Below the removable rear panel of a gas generator's cabinet, a sill closes the wall and holds the panel's foot.

- Datum: middle of the rear wall's outer face, heights from the floor.
- It joins two corner posts whose edges stand 242.5 mm either side. They start 65 mm above the floor.
- The panel opening is 476 mm wide and starts at 225 mm. The posts' sealing lips reach in to 216 mm from the middle, in the sill's own sealing plane.
- The panel's edge ends 15.5 mm deep and must squeeze 10 mm foam by 30%.
- Two M5 screws hold the panel's foot, 200 mm either side and at 240 mm height. They are driven from outside, with no access behind. The panel weighs about 8 kg and has four screws.
- The cabinet is lowered over a deck whose edge lies 30 mm inside the outer face, and past a vessel that comes to 31.8 mm from it.
- 150 a year, indoors.

Everything here can be had from parallel bends in one strip, so the sill is laser-cut and folded from 1.5 mm DC01, 485 mm long.

The face is 160 mm high. At its top the sheet turns in by 24 mm and then up by 22 mm. The resulting lip has its outer face 22.5 mm deep, so the foam is squeezed from 10 to 7 mm. In place, the lip's back passes the vessel line with 7.8 mm to spare.

The bottom edge would be a loose sheet edge near the floor, so a 15 mm flange stiffens it. It still leaves 15 mm to the deck as the cabinet comes down.

The lip is cut back to 215.5 mm either side, 0.5 mm short of the posts' lips, so that all four lie in one plane.

Its two 6.4 mm holes take clinch nuts: 1.5 mm of sheet would hold less than two turns of an M5 thread, and no spanner reaches behind. Each screw carries only 8 x 9.81 / 4 = 20 N of the panel's weight. Squeezing the foam, 3.3 m of strip 7 mm wide at about 0.035 MPa, adds a pull of 3300 x 7 x 0.035 / 4 = 200 N, still far below the 4 kN or so that an M5 screw bears.

CAD program (CadQuery, mm):

```python
"""Rear sill, seen from outside: x to the right from the middle, y up from the floor, z out of the wall's outer face."""

import cadquery as cq

HEIGHT = 1500
SKIRT_Z = 65
SHEET = 1.5
END_HALF = 238
SILL_Z = 225
REBATE, LIP, SET_BACK, SKIRT_FLANGE = 24, 22, 4.5, 15
FIX_EDGE = 15
FIX_HALF = 200
FIX_HOLE = 6.4

# Corners of the folded section, (y, z)
outer_bends = [(SKIRT_Z, 0), (SILL_Z, 0), (SILL_Z - SHEET, -REBATE)]
inner_bends = [
    (SKIRT_Z + SHEET, -SHEET),
    (SILL_Z - SHEET, -SHEET),
    (SILL_Z, SHEET - REBATE),
]
section = [
    (SKIRT_Z, -SKIRT_FLANGE),
    outer_bends[0],
    outer_bends[1],
    inner_bends[2],
    (SILL_Z + LIP, SHEET - REBATE),
    (SILL_Z + LIP, -REBATE),
    outer_bends[2],
    inner_bends[1],
    inner_bends[0],
    (SKIRT_Z + SHEET, -SKIRT_FLANGE),
]
screws = [(-FIX_HALF, SILL_Z + FIX_EDGE), (FIX_HALF, SILL_Z + FIX_EDGE)]

# Folded sheet
part = cq.Workplane("YZ").polyline(section).close().extrude(END_HALF + SET_BACK, both=True)
for radius, corners in ((2 * SHEET, outer_bends), (SHEET, inner_bends)):
    for y, z in corners:
        part = part.edges(cq.selectors.NearestToPointSelector((0, y, z))).fillet(radius)

# Lip cut away at both ends
notches = (
    cq.Workplane("XY", origin=(0, 0, -REBATE))
    .pushPoints([(-END_HALF, 0), (END_HALF, 0)])
    .rect(2 * LIP + 1, 2 * HEIGHT)
    .extrude(SET_BACK)
)

# Screw holes in the lip
holes = (
    cq.Workplane("XY", origin=(0, 0, -REBATE))
    .pushPoints(screws)
    .circle(FIX_HOLE / 2)
    .extrude(SHEET)
)

result = part.cut(notches).cut(holes)
```
